The back of each finger's first link on our robot hand needs a white cover, 800 a year. It carries no load beyond knocks.

Measure from the knuckle axis, y toward the palm side and z toward the tip. The link's back is a flat at y = -7.7, 17.5 mm wide, starting at z = -5. It has a socket of 3.3 x 4.3 mm, 2 mm deep, centred at z = 13.5. A sensor lead of 1.1 mm runs along the flat, 6.1 mm from the middle, and must have room. The link is two halves, parted down the middle of its width. The half away from the lead must still unscrew and slide off sideways when a tendon is renewed. With the finger straight, the next cover's edge lies on the line z = 35.7 + 0.53y. The two must not touch, since the link's own faces are the stop, but the gap should stay under 1 mm. The lower end moves in under the edge of the palm's shell as the finger works. No fastener may show.

With no load to carry, this is a thin skin: printed nylon with a 1.1 mm wall, 0.97 mm at the rounded shoulders, smoothed and painted white. The glue faces stay bare, because the bond should hold on nylon and not on paint. Glue goes only on the rim over the lead's half. The other rim and the key stay dry, or the other half could no longer come off.

It follows the link's 17.5 mm width and rises in half an ellipse to y = -12. That leaves a hollow 3.2 mm high in the middle and about 2.2 mm where the lead runs.

A key of 3 x 4 mm reaches 1.8 mm into the link's socket, with 0.15 mm of play all round. It sets the shell's place while the glue cures, and nothing shows outside.

The upper end is cut along the next cover's slope, 0.4 mm short of it along z, which is a gap of 0.35 mm square to the slope, so the paint never takes the stop's load. Toward the palm, the back slopes down over 7.4 mm to y = -8.9 and slips under the palm's shell.

CAD program (build123d, mm):

```python
"""Base shell."""

import math
from build123d import *

BASE_L = 27
THUMB_BASE_L = 33
HALF_W, THUMB_HALF_W = 8.75, 10
BASE_BACK = -7.7
BASE_HEEL = -5
HEEL_Z, HEEL_SLOPE = 8.5, 0.53  # the slanted face that is the middle joint's straight stop
SHELL_EDGE, SHELL_CROWN, SHELL_WALL, SEAM = 0.8, 3.5, 1.1, 0.4
KEY_W = 3
KEY_L = 4
KEY_DEEP = 1.8
BASE_KEY = 13.5
THUMB_SHELL_START, HEEL_BEVEL, THUMB_HEEL_BEVEL = 2, (-8.9, -12, 7.4), (-10.2, -12, 1.8)  # y from and to, and length: a finger's bevel slips under the palm's shell


def outline(*corners):
    """A polygon; a third number rounds that corner."""
    with BuildSketch() as sketch:
        Polygon(*[c[:2] for c in corners], align=None)
        for corner in corners:
            if len(corner) > 2:
                fillet(sketch.vertices().sort_by_distance((*corner[:2], 0))[0], corner[2])
    return sketch.sketch


def block(u0, u1, v0, v1, r=0):
    return outline(*[(u, v, r) if r else (u, v) for u, v in ((u0, v0), (u1, v0), (u1, v1), (u0, v1))])


def discs(d, *centres):
    with BuildSketch() as sketch:
        with Locations(*centres):
            Circle(d / 2)
    return sketch.sketch


def along_x(sketch, x0, x1, mode=Mode.ADD):
    """Extrudes a sketch in (y, z)."""
    return extrude(Plane.YZ.offset(x0) * sketch, x1 - x0, dir=(1, 0, 0), mode=mode)


def along_y(sketch, y0, y1, mode=Mode.ADD):
    """Extrudes a sketch in (x, z)."""
    return extrude(Plane.XZ.offset(-y0) * sketch, y1 - y0, dir=(0, 1, 0), mode=mode)


def along_z(sketch, z0, z1, mode=Mode.ADD):
    return extrude(Plane.XY.offset(z0) * sketch, z1 - z0, dir=(0, 0, 1), mode=mode)


CUT = Mode.SUBTRACT
ACROSS = (-12, 12)  # right through a digit


def crowned(half, flat, edge, crown):
    """A link's or shell's section: flat at y = flat, upright sides to y = edge, then half an ellipse to y = crown."""
    with BuildSketch() as sketch:
        with Locations((0, edge)):
            Ellipse(half, abs(crown - edge))
            Rectangle(3 * half, 3 * half, align=(Align.CENTER, Align.MAX if crown > edge else Align.MIN), mode=CUT)
        with Locations((0, (flat + edge) / 2)):
            Rectangle(2 * half, abs(edge - flat))
    return sketch.sketch


def half_width(thumb):
    return THUMB_HALF_W if thumb else HALF_W


def shell_section(thumb, back, inset=0):
    return crowned(half_width(thumb) - inset, back + inset, back - SHELL_EDGE, back - SHELL_EDGE - SHELL_CROWN + inset)


def key_outline(z, play=0, length=KEY_L):
    return block(-KEY_W / 2 - play, KEY_W / 2 + play, z - length / 2 - play, z + length / 2 + play)


def heel(y):
    return HEEL_Z + HEEL_SLOPE * y


def base_length(thumb):
    return THUMB_BASE_L if thumb else BASE_L


thumb = False

start, length = THUMB_SHELL_START if thumb else BASE_HEEL, base_length(thumb)
low, crown, run = THUMB_HEEL_BEVEL if thumb else HEEL_BEVEL
bevel = outline((low, start), (2 * crown - low, start + 2 * run), (2 * crown - low, start))
with BuildPart() as shell:
    along_z(shell_section(thumb, BASE_BACK), start, length + 8)
    room = along_z(shell_section(thumb, BASE_BACK, SHELL_WALL), start, length + 8, Mode.PRIVATE)
    along_x(bevel, *ACROSS, CUT)
    add(room - along_x(Pos(SHELL_WALL * math.hypot(1, (low - crown) / run), 0) * bevel, *ACROSS, Mode.PRIVATE), mode=CUT)
    along_x(outline(*[(y, length + heel(y) - SEAM / 2) for y in (-14, -6)], (-6, length + 9), (-14, length + 9)), *ACROSS, CUT)
    along_y(key_outline(BASE_KEY), BASE_BACK - 3.6, BASE_BACK + KEY_DEEP)
    if thumb:
        along_x(discs(2, (BASE_BACK - 1.8, length + 0.4)), THUMB_HALF_W / 2, ACROSS[1], CUT)

result = shell.part
```
